Four stacks of this sheet, each 5.5 mm high, make up the toothed rotor of a stepping motor with 1.8° steps that holds 0.7 N m. The stator round it has a 26 mm bore, teeth at 7.2°, and needs a gap of 0.05 mm. The shaft is 10.96 mm across, with a keyway 2 mm wide whose floor lies 4.5 mm from the axis. Between the stacks of each pair sits a ring magnet, 24 mm outside and 11.2 mm inside, which needs a flat face; between the pairs is a spacer 14 mm across and 1 mm thick. The two stacks on either side of a magnet must stand half a tooth apart, and one kind of sheet has to serve both. At 2,000 motors, that is 88,000 sheets a year, besides the motor range.

One sheet can serve both stacks if turning it over moves its teeth. A key tab in the 11 mm bore fixes its angle on the shaft, and the teeth stand a quarter of their pitch off that tab. A stack turned over is then a quarter off the other way, half a tooth in all.

The tab is 1.97 mm wide and reaches in to 4.7 mm, so it clears the keyway's floor by 0.2 mm.

Fifty round gullets of 1.05 mm leave teeth about 0.6 mm wide at the rim. The die would have only 0.56 mm of steel between neighbouring gullets, so every other one is punched at a separate station.

The sheet is 0.5 mm electrical steel. Four half-sheared pegs, 0.2 mm high, lock each sheet to the next. They lie 8.5 mm from the axis, outside the 14 mm spacer, and point away from the magnet, which gets the flat side. The rim is stamped oversize and ground to 25.9 mm, since stamping alone can't keep a 0.05 mm gap.

The model, in build123d:

```python
"""Rotor lamination."""

import math
from build123d import *

SHEET_T = 0.5
STATOR_BORE, AIR_GAP = 26, 0.05
TEETH = 50
GULLET_D = 1.05
GULLET_SINK = 0.1
TOOTH_ANGLE = 360 / TEETH
INTERLOCK_D, INTERLOCK_H = 1.5, 0.2  # half-sheared pegs lock each sheet into the next, tooth on tooth
ROTOR_INTERLOCK_SPAN = 12
ROTOR_D = STATOR_BORE - 2 * AIR_GAP
ROTOR_BORE = 11
KEY_W = 2
KEY_PLAY = 0.03
KEY_X = 4.7
UP = (Align.CENTER, Align.CENTER, Align.MIN)
RIGHTWARD = (Align.MIN, Align.CENTER)


def polar(radius, angle):
    return radius * math.cos(math.radians(angle)), radius * math.sin(math.radians(angle))


def grid(across, along):
    return [(i * across / 2, j * along / 2) for i, j in ((-1, -1), (1, -1), (1, 1), (-1, 1))]


ROTOR_GULLETS = [polar(ROTOR_D / 2 - GULLET_SINK, TOOTH_ANGLE * (i + 0.25)) for i in range(TEETH)]
ROTOR_INTERLOCKS = grid(ROTOR_INTERLOCK_SPAN, ROTOR_INTERLOCK_SPAN)

with BuildPart() as sheet:
    with BuildSketch():
        Circle(ROTOR_D / 2)
        Circle(ROTOR_BORE / 2, mode=Mode.SUBTRACT)
        with Locations((KEY_X, 0)):
            Rectangle(KEY_W, KEY_W - KEY_PLAY, align=RIGHTWARD)
        with Locations(*ROTOR_GULLETS):
            Circle(GULLET_D / 2, mode=Mode.SUBTRACT)
    extrude(amount=SHEET_T)
    with Locations(*ROTOR_INTERLOCKS):
        Cylinder(INTERLOCK_D / 2, SHEET_T + INTERLOCK_H, align=UP)
        Cylinder(INTERLOCK_D / 2, INTERLOCK_H, align=UP, mode=Mode.SUBTRACT)

result = sheet.part
```
